When a slow robot touches someone in a greenhouse row, this is the part that meets the leg. It covers the front face of a straight, powder-coated steel bar, 700 mm long and 30 mm high; the face is flat apart from two 16 mm holes and its long edges, which are rounded to 3 mm and leave 24 mm of flat. The bar yields on springs, so contact begins at about 70 N and ends at 190 N. Mist, crop chemicals, sunlight and warm, wet air reach it all year. The robot must stay short, so allow no more than 20 mm in front of the bar. We build 40 robots a year with one each.

The section is the same along the whole bar, so an extruded profile cut to 700 mm does the job without a full-length mould. EPDM stands water, sunlight and weather; the crop chemicals are to be tested.

The profile is 28 mm high, 1 mm inside the bar's edges, and 15 mm deep. A flat back bonds over all 24 mm of the bar's flat and covers the holes; its top and bottom 2 mm stand unbonded over the rounded edges, up to 0.8 mm clear of the steel. The front corners slope away, so a leg meets no sharp edge.

Walls are about 3 mm round a hollow 9 mm deep. Solid rubber of this depth would hardly give at 70 N; the hollow lets the front wall bend inward first. Its open ends let the air out.

CAD program (CadQuery, mm):

```python
"""Bumper strip."""

import cadquery as cq

BUMPER_W = 700
BUFFER_OUTLINE = [(0, -14), (9, -14), (15, -7), (15, 7), (9, 14), (0, 14)]
BUFFER_HOLLOW = [(3, -11), (7.5, -11), (12, -6), (12, 6), (7.5, 11), (3, 11)]

result = (
    cq.Workplane("YZ", origin=(-BUMPER_W / 2, 0, 0))
    .polyline(BUFFER_OUTLINE)
    .close()
    .polyline(BUFFER_HOLLOW)
    .close()
    .extrude(BUMPER_W)
)
```
